A gas spring raises the steering tiller of a pallet truck. Its upper eye hangs on a cross screw inside the tiller's hollow arm, and has to stay in the middle.

- Arm: inner walls 44 apart.
- Cross screw: M6, through both walls.
- Eye: 6 wide and 12 across, free to swing on the screw as the arm moves through 85°.
- Spring force: 250 N, square to the screw.
- A 5 mm cable runs along the arm, its middle 10 mm from the screw's axis. It must not rub.
- One spacer sits at each side of the eye, so 300 are needed a year.

Each side of the eye needs a loose sleeve on the screw. The length comes from the gap: (44 - 7) / 2 = 18.5 mm. That leaves 7 mm for the 6 mm eye, so it swings freely but can wander only half a millimetre either way.

The outside is 10 mm. The cable's near side is 7.5 from the screw's axis, and the sleeve ends at 5, which leaves 2.5 mm of air. The eye's bore fits the M6 screw, so it can't slip over the sleeve. The 7 mm bore slides over the M6 screw by hand.

The spring's 250 N goes from eye to screw, so the sleeves carry almost nothing. S235 tube, sawn to length and zinc-plated, is enough.

The model, in CadQuery:

```python
"""Strut spacer."""

import cadquery as cq

TUBE_WALL = 3
ARM_SIZE = (60, 50)
LUG_GAP = 7
STRUT_SPACER = (7, 10, (ARM_SIZE[1] - 2 * TUBE_WALL - LUG_GAP) / 2)


def make_ring(bore, outside, width):
    """A washer, shim, sleeve, seal or ring nut that stands on z = 0."""
    ring = cq.Workplane("XY").circle(outside / 2)
    if bore:
        ring = ring.circle(bore / 2)
    return ring.extrude(width)


result = make_ring(*STRUT_SPACER)
```
